This part carries a 49 g ducted quadcopter, guards its rotors in crashes and lands it; 30,000 a year. From the ground at mid-craft (z up, nose to -y), it holds motors at x and y ±26.5 mm, z 7.9, each with three M1.4 threads on a 6.6 mm circle and blade tips 20 mm out, z 19 to 20.6; grommets of 2.2 mm bore, seated at z 16.7, 18.0 mm along ±x and ±y, for a 28.5 mm square board turned 45 degrees, under which motor plugs hang to z 12.2 at x ±12.7, y ±4.0, and a USB socket to z 13.0; above the side and rear grommets, a second board and a cover with 2.5 mm holes up to z 25.4; and an upright light strip, 26.8 x 1.0 mm, at y 45.2, z 17.7, notched at its ends. Two 6.5 x 11 x 48 mm cells slide in from behind, gripped from above by a 16 x 12.2 x 4 mm foam pad that they squeeze by 1.5 mm, a 10.6 x 8.5 mm USB grip rises at y 13.9, and each motor takes 20 N downward.

Walls around four rotors, a battery bay and board posts in one light piece suit injection moulding, and PP bends in a crash where a stiffer plastic would crack.

I want a plain two-plate tool, so everything must open along z. The two hoops under the cells and the deck over them alternate in plan, and no slide is needed for the bay. In the battery bay, edges where the mould halves shut on each other lean 3 degrees; its side walls have 0.7 degrees of draft. In the light strip's clips, the mouths of the slots and the inner edges of the windows under the beads lean 3 degrees too: at 0.7 degrees, the halves would rub there and wear until they flash.

The duct walls are 0.85 mm thick, with about 1 mm to the blade tips. Four struts hang each motor seat below its ring. A 20 N push pulls each with 5/sin 28° = 10.6 N, about 3 MPa before bending.

The posts stand inside the grommets, with 0.9 mm pilots for self-tapping screws. An 11.4 mm wide notch in the rear hoop lets the USB grip through. Small beads in two clips snap into notches in the strip's ends.

The model, in CadQuery:

```python
"""Frame."""

import math
import cadquery as cq

ARM = 26.5                      # motor axes, from the middle
BOARD_PITCH = 25.5              # whoop mounting square, turned 45 degrees
POST = BOARD_PITCH / math.sqrt(2)
DRAFT = 0.7
LEAN = math.tan(math.radians(DRAFT))
SHUT_OFF = 3                    # the lean of edges along which the halves of a mould shut on each other
SHUT = math.tan(math.radians(SHUT_OFF))
RIM_Z, DUCT_Z = 21.5, 14.7
LIP_R, LIP_W, LIP_H = 22.5, 0.6, 0.4
FLARE_Z, FLARE_R = 19.8, 21.95
THROAT_R, THROAT_Z, DUCT_WALL = 20.8, 16.2, 0.85
MID_WALL_R = THROAT_R + DUCT_WALL / 2
SEAT_R, SEAT_Z, SEAT_TOP = 5.2, 6.2, 7.9
STRUT_TOP = 16.9                # where a strut's upper face meets the duct
STRUT_EDGE = [(3.6, 3.3), (6, 1.65), (9, 1.1), (12, 1.1), (15, 1.5), (17.5, 2.4), (19.2, 4.2), (20.1, 7.4)]
FORK_EYE = [(13.8, 0), (20.1, -2.1), (20.1, 2.1)]
MOTOR_PCD, MOTOR_HOLE, MOTOR_RECESS, MOTOR_RECESS_H = 6.6, 1.5, 2.7, 0.3    # 08-size motor mount, 3 x M1.4
SEAT_BORE, SEAT_SLOT, SEAT_SLOT_R = 2.8, 1.1, 4.0
BRIDGE_AT, BRIDGE_R, BRIDGE_Z, RIB = 36.4, 14, 17.3, 1.05
ARCH_AT, ARCH_R, ARCH_Z, ARCH_BLEND, FLANGE_Z = 28.2, 4.8, 18.7, 1.3, 20.4
RIB_Z, CROSS_RIB, SHOULDER_Z, SHOULDER_D = 14.9, 1.6, 16.7, 4.2
RIB_FOOT = POST + SHOULDER_D / 2 + 0.5
SADDLE = [(4.2, SHOULDER_Z), (5, RIM_Z + 0.1)]                          # half the upper edge of a cross rib
RIB_SLOPE = [(RIB_FOOT, SHOULDER_Z), (ARCH_AT - RIB - 0.2, RIM_Z)]      # the upper edge of a sloping rib
POST_D, POST_TIP, POST_TOP, POST_FOOT, PILOT_D, PILOT_DEPTH = 2.6, 2.4, 23.9, 0.3, 0.9, 4.8          # inside the dampers
SPIGOT_TOP = 25.4
WELLS = [(POST, 0), (-POST, 0), (0, POST)]
HOLDER_W, HOOP_T, HOOP_FROM, HOOP_TO = 17.3, 0.9, 7.2, 11.5
RAMP_L, RAMP_H = 1.6, 0.55          # on each hoop's rear edge, it lifts the nose of an entering cell
BAY_W, DECK_T, DECK_Z = 15.4, 0.8, 14.4     # the deck lies between the motor plugs
DECK_TOP = DECK_Z + DECK_T
LEDGE_Y, GUARD_Z = 5.8, 12.4        # two ledges shut the foam pad in; they and the USB socket's guard are the bay's roof
GUARD_X, GUARD_Y, GUARD_T = 4.5, 13.1, 0.9
STOP_Y, STOP_Z = -27.2, 8.9         # the cells' front stop hangs under the front arch
DIVIDER_T, DIVIDER_H = 0.9, 2.2     # between the two cells, on each hoop
USB_Y, USB_ROOM = 13.9, (11.4, 8.8)     # the largest micro-B grip, 10.6 x 8.5, comes up past the rear hoop
HOLDER_SIDE = [(0, 9), (6, 9), (6.7, 6.7), (HOOP_FROM, 0), (HOOP_TO, 0), (12.1, 4), (13.5, 7), (15.8, 10.4), (16.8, DUCT_Z + 0.3),
               (16.8, RIM_Z), (11.6, RIM_Z), (11.6, DECK_TOP), (0, DECK_TOP)]
BOARD_ROOM = 29.2               # clear square for the flight controller
BAR_Y = 45.2
BAR_T = 1.0
BAR_L = 26.8
BAR_Z = 17.7
CLIP_FROM, CLIP_WALL, CLIP_PLAY = 9.9, 0.85, 0.1
BEAD_UP, BEAD_R, BEAD_BITE = 2.2, 0.75, 0.5         # a bead in each clip snaps into a notch in the bar's end
BEAD_X = BAR_L / 2 + BEAD_R - BEAD_BITE


def both_sides(half):
    """A closed outline from its right half."""
    return [*half, *[(-x, y) for x, y in reversed(half) if x]]


def prism(profile, half):
    """A bar along X that reaches half to each side, from its section as (y, z) points."""
    return cq.Workplane("YZ", origin=(-half, 0, 0)).polyline(profile).close().extrude(2 * half)


def drafted_box(x0, x1, y0, y1, z0, z1, opening, lean_x=LEAN, lean_y=LEAN):
    """A block that has these sizes at z0, and widens (1) or narrows (-1) toward z1."""
    grow = 2 * opening * abs(z1 - z0)
    return (
        cq.Workplane("XY", origin=((x0 + x1) / 2, (y0 + y1) / 2, z0))
        .rect(x1 - x0, y1 - y0)
        .workplane(offset=z1 - z0)
        .rect(x1 - x0 + grow * lean_x, y1 - y0 + grow * lean_y)
        .loft(ruled=True)
    )


def turned(profile, angle=360):
    """A round part from its half section, as (radius, height) points."""
    return cq.Workplane("XZ").polyline(profile).close().revolve(angle, (0, 0, 0), (0, 1, 0))


def all_round(part):
    """Four of a part, a quarter turn apart."""
    ring = part
    for angle in (90, 180, 270):
        ring = ring.union(part.rotate((0, 0, 0), (0, 0, 1), angle))
    return ring


def strut_plan():
    """A strut seen from above: it narrows from the seat, then forks toward the duct."""
    other = [(x, -y) for x, y in reversed(STRUT_EDGE)]
    eye = cq.Workplane("XY").polyline(FORK_EYE).close().extrude(RIM_Z).edges("|Z").fillet(0.55)
    return (
        cq.Workplane("XY")
        .moveTo(1, 0)
        .lineTo(*STRUT_EDGE[0])
        .spline(STRUT_EDGE[1:], includeCurrent=True)
        .lineTo(LIP_R, 0.3 * LIP_R)
        .lineTo(LIP_R, -0.3 * LIP_R)
        .lineTo(*other[0])
        .spline(other[1:], includeCurrent=True)
        .close()
        .extrude(RIM_Z)
        .cut(eye)
    )


def duct():
    """One duct with its four forked struts and the motor seat; a screw lies on the outward diagonal."""
    plan = cq.Workplane("XY").circle(SEAT_R).extrude(RIM_Z).union(all_round(strut_plan()))
    struts = turned([(0, SEAT_Z), (SEAT_R - 0.2, SEAT_Z), (MID_WALL_R, DUCT_Z + 0.1), (MID_WALL_R, STRUT_TOP), (SEAT_R + 0.2, SEAT_TOP), (0, SEAT_TOP)]).intersect(plan)
    wall = (
        cq.Workplane("XZ")
        .moveTo(THROAT_R + DUCT_WALL, DUCT_Z)
        .lineTo(THROAT_R, DUCT_Z)
        .lineTo(THROAT_R, THROAT_Z)
        .lineTo(FLARE_R - DUCT_WALL - 0.05, FLARE_Z - 0.3)
        .tangentArcPoint((LIP_R - LIP_W, RIM_Z), relative=False)
        .lineTo(LIP_R, RIM_Z)
        .lineTo(LIP_R, RIM_Z - LIP_H)
        .moveTo(THROAT_R + DUCT_WALL, DUCT_Z)
        .lineTo(FLARE_R, FLARE_Z)
        .tangentArcPoint((LIP_R, RIM_Z - LIP_H), relative=False)
        .wire()
        .revolve(360, (0, 0, 0), (0, 1, 0))
    )
    part = struts.union(wall)
    part = part.cut(cq.Workplane("XY").circle(SEAT_BORE / 2).extrude(SEAT_TOP))
    slot = cq.Workplane("XY").center(SEAT_SLOT_R / 2, 0).slot2D(SEAT_SLOT_R, SEAT_SLOT).extrude(SEAT_TOP)
    for angle in (225, 345, 105):
        part = part.cut(slot.rotate((0, 0, 0), (0, 0, 1), angle))
    for diameter, top in ((MOTOR_HOLE, SEAT_TOP), (MOTOR_RECESS, SEAT_Z + MOTOR_RECESS_H)):
        part = part.cut(cq.Workplane("XY").polarArray(MOTOR_PCD / 2, 45, 360, 3).circle(diameter / 2).extrude(top))
    return part


def duct_bore(floor):
    """All that lies inside the middle of a duct's wall, above a floor given as (radius, height) points."""
    return turned([*floor, (FLARE_R - DUCT_WALL / 2, FLARE_Z), (LIP_R - LIP_W / 2, RIM_Z - LIP_H / 2), (LIP_R - LIP_W / 2, RIM_Z + 1), (0, RIM_Z + 1)])


def bowed_rib(apex, radius, sweep, bottom):
    """A rib that bows inward between two ducts, its outer face at apex."""
    thinner = 1.7 * LEAN * (RIM_Z - bottom)
    profile = [(radius, RIM_Z), (radius + thinner, bottom), (radius + RIB - thinner, bottom), (radius + RIB, RIM_Z)]
    return turned(profile, 2 * sweep).rotate((0, 0, 0), (0, 0, 1), -90 - sweep).translate((0, apex + radius, 0))


def rib_blanks(bottom):
    """The cross rib and the sloping rib of the rear post, before their profiles are cut."""
    return (drafted_box(-7, 7, POST - CROSS_RIB / 2, POST + CROSS_RIB / 2, RIM_Z, bottom, -1),
            drafted_box(-RIB / 2, RIB / 2, POST + 1, ARCH_AT - RIB / 2, RIM_Z, bottom, -1))


def under_sloping_rib():
    return prism([(RIB_FOOT + 0.6, RIB_Z), (ARCH_AT, RIB_Z), (ARCH_AT, ARCH_Z + 0.6)], 1)


def flange():
    """A flange behind the arch blends it into rib and ducts."""
    height = RIM_Z - FLANGE_Z
    windows = (
        cq.Workplane("XY", origin=(0, ARCH_AT - RIB - 2, FLANGE_Z))
        .pushPoints([(-2.5, 0), (2.5, 0)])
        .rect(5 - RIB, 4)
        .extrude(height)
        .edges("|Z")
        .fillet(ARCH_BLEND)
    )
    return (
        cq.Workplane("XY", origin=(0, ARCH_AT, FLANGE_Z))
        .rect(11, 2 * (RIB + ARCH_BLEND))
        .extrude(height)
        .cut(cq.Workplane("XY", origin=(0, ARCH_AT + ARCH_R, FLANGE_Z)).circle(ARCH_R + RIB / 2).extrude(height))
        .cut(windows)
    )


def web():
    """What joins two neighbouring ducts: bridge, arch, two ribs and the shoulder of a post."""
    cross, sloping = rib_blanks(RIB_Z)
    under_bridge = (
        cq.Workplane("XZ", origin=(0, BRIDGE_AT + 6, 0))
        .moveTo(-9, DUCT_Z)
        .threePointArc((0, BRIDGE_Z), (9, DUCT_Z))
        .close()
        .extrude(12)
    )
    saddle = (
        cq.Workplane("XZ", origin=(0, RIB_FOOT, 0))
        .polyline(both_sides(SADDLE))
        .close()
        .extrude(SHOULDER_D + 1)
    )
    return (
        bowed_rib(BRIDGE_AT, BRIDGE_R, 48, DUCT_Z + 0.3)
        .union(cross)
        .union(sloping)
        .cut(under_bridge)
        .cut(saddle)
        .cut(prism([*RIB_SLOPE, (RIB_FOOT, RIM_Z)], 1))
        .cut(under_sloping_rib())
        .union(bowed_rib(ARCH_AT, ARCH_R, 64, ARCH_Z))
        .union(flange())
        .union(cq.Workplane("XY", origin=(0, POST, RIB_Z)).circle(SHOULDER_D / 2).extrude(SHOULDER_Z - RIB_Z))
    )


def hoop_cores():
    """The room above each hoop, which the upper half of the mould forms; a low divider stands in it."""
    cores = cq.Workplane("XY")
    for front, rear in ((HOOP_FROM, HOOP_TO), (-HOOP_TO, -HOOP_FROM)):
        cores = cores.union(drafted_box(-BAY_W / 2, BAY_W / 2, front, rear, HOOP_T, RIM_Z + 1, 1, lean_y=SHUT))
        cores = cores.union(prism([(rear - RAMP_L, HOOP_T), (rear - SHUT * RAMP_H, HOOP_T - RAMP_H), (rear, HOOP_T)], BAY_W / 2))
    return cores.cut(drafted_box(-DIVIDER_T / 2, DIVIDER_T / 2, -20, 20, 0, HOOP_T + DIVIDER_H, -1))


def holder_blank():
    """The holder's two side walls as plain slabs, with the two hoops and their dividers between them."""
    part = drafted_box(-HOLDER_W / 2, HOLDER_W / 2, -18, 18, 0, RIM_Z + 1, 1)
    half = BAY_W / 2 + LEAN * DECK_Z
    for y0, y1 in ((-20, -HOOP_TO), (-HOOP_FROM, HOOP_FROM), (HOOP_TO, 20)):
        part = part.cut(drafted_box(-half, half, y0 - SHUT * HOOP_T, y1 + SHUT * HOOP_T, 0, RIM_Z + 1, -1, lean_y=SHUT))
    return part.cut(hoop_cores())


def usb_notch():
    top = HOOP_T + DIVIDER_H + 0.5
    lower, upper = [
        cq.Sketch().rect(USB_ROOM[0] + 2 * LEAN * z, USB_ROOM[1] + 2 * LEAN * z).vertices().fillet(1.2)
        for z in (0, top)
    ]
    return (
        cq.Workplane("XY")
        .placeSketch(lower, upper.moved(cq.Location(cq.Vector(0, 0, top))))
        .loft(ruled=True)
        .translate((0, USB_Y, 0))
    )


def guard_rails():
    """A rail on each side of the USB socket, from the side wall to the rear cross rib; its front leans with the room above the hoop."""
    wall = HOLDER_W / 2 - 0.4
    return (
        cq.Workplane("XY", origin=(0, 0, GUARD_Z))
        .polyline([(GUARD_X, HOOP_TO), (wall, HOOP_TO), (wall, GUARD_Y), (GUARD_X + GUARD_T, GUARD_Y), (GUARD_X + GUARD_T, POST - 0.1), (GUARD_X, POST - 0.1)])
        .close()
        .extrude(DECK_TOP - GUARD_Z)
        .mirror("YZ", union=True)
        .cut(hoop_cores())
    )


def usb_guard():
    """The rails and a bevelled sill under the rear cross rib: they keep the cells 0.6 below the socket's rim."""
    sill = [(POST - 0.6, GUARD_Z), (POST - 0.1, GUARD_Z), (POST + 0.6, GUARD_Z + 0.7), (POST + 0.6, DECK_TOP), (POST - 0.6, DECK_TOP)]
    return prism(sill, GUARD_X + GUARD_T).union(guard_rails())


def cell_stop():
    """The front arch carried down between the ducts; its flanks are gussets."""
    sections = [
        cq.Workplane("XY", origin=(0, STOP_Y + LEAN * (z - STOP_Z) - depth / 2, z)).rect(width, depth).val()
        for z, width, depth in ((STOP_Z, 9.2, 1.4), (DUCT_Z, 11.2, 3.2), (FLANGE_Z, 11.3, 3.35))
    ]
    hollow = cq.Solid.makeCone(ARCH_R + 0.27, ARCH_R + 0.15, FLANGE_Z - STOP_Z, cq.Vector(0, -ARCH_AT - ARCH_R, STOP_Z))
    return cq.Workplane(obj=cq.Solid.makeLoft(sections, True)).cut(cq.Workplane(obj=hollow))


def deck():
    """The bay's roof with its two ledges; its ends lean with the rooms above the hoops."""
    end = [(HOOP_FROM - SHUT * (z - HOOP_T), z) for z in (GUARD_Z, DECK_TOP)]
    return prism(both_sides([(LEDGE_Y, DECK_Z), (LEDGE_Y + LEAN * (DECK_Z - GUARD_Z), GUARD_Z), *end]), BAY_W / 2 + 0.5)


def board_room():
    """The room for the flight controller, above the deck."""
    half = BOARD_ROOM / 2
    return drafted_box(-half, half, -half, half, DECK_TOP, RIM_Z + 1, 1, SHUT, SHUT).rotate((0, 0, 0), (0, 0, 1), 45)


def holder():
    """Two side walls, two hoops and a deck: the cells slide in from behind, up to the stop."""
    return (
        holder_blank()
        .intersect(prism(both_sides(HOLDER_SIDE), HOLDER_W))
        .union(deck())
        .cut(usb_notch())
        .cut(board_room())
        .union(usb_guard())
        .union(cell_stop())
    )


def clip_slots():
    """The slots that take the ends of the LED bar."""
    return drafted_box(CLIP_FROM - 1, BAR_L / 2 + CLIP_PLAY, BAR_Y, BAR_Y + BAR_T + CLIP_PLAY, BAR_Z, RIM_Z + 1, 1).mirror("YZ", union=True)


def clip_windows():
    """The openings through which the lower half of the mould forms the beads; it shuts on the upper half along their inner edges."""
    grown = LEAN * BEAD_UP
    return drafted_box(BAR_L / 2 - 1, BAR_L / 2 + CLIP_PLAY + grown, BAR_Y - grown, BAR_Y + BAR_T + CLIP_PLAY + grown,
                       BAR_Z + BEAD_UP, BAR_Z - 2, 1, lean_x=SHUT).mirror("YZ", union=True)


def post(top):
    """A post with a flared foot, a chamfered tip and a countersunk pilot hole."""
    r, tip, pilot = POST_D / 2, POST_TIP / 2, PILOT_D / 2
    return turned([(0, SHOULDER_Z), (r + POST_FOOT, SHOULDER_Z), (r, SHOULDER_Z + POST_FOOT), (tip, top - 0.3), (tip - 0.15, top), (pilot + 0.2, top), (pilot + 0.03, top - 0.2),
                   (pilot - 0.02, top - PILOT_DEPTH), (0, top - PILOT_DEPTH)])


clips = drafted_box(CLIP_FROM, 15.6, BAR_Y - CLIP_WALL, BAR_Y + BAR_T + CLIP_WALL, RIM_Z, BAR_Z - CLIP_WALL, -1, lean_x=SHUT).mirror("YZ", union=True)     # the halves shut on each other at the slots' mouths
beads = (
    cq.Workplane("XZ", origin=(0, BAR_Y + BAR_T + CLIP_WALL / 2, BAR_Z + BEAD_UP))
    .pushPoints([(-BEAD_X, 0), (BEAD_X, 0)])
    .circle(BEAD_R)
    .extrude(BAR_T + CLIP_WALL)
)
bore = duct_bore([(0, -1), (THROAT_R + 0.1, -1), (MID_WALL_R, DUCT_Z + 0.5)])

frame = (
    all_round(web())
    .union(holder())
    .union(clips)
    .cut(clip_slots())
    .cut(clip_windows())
    .union(beads)
    .cut(all_round(bore.translate((ARM, ARM, 0))))
    .union(all_round(duct().translate((ARM, ARM, 0))))
)
for x, y in WELLS:
    frame = frame.union(post(SPIGOT_TOP).translate((x, y, 0)))
frame = frame.union(post(POST_TOP).translate((0, -POST, 0)))

result = frame
```
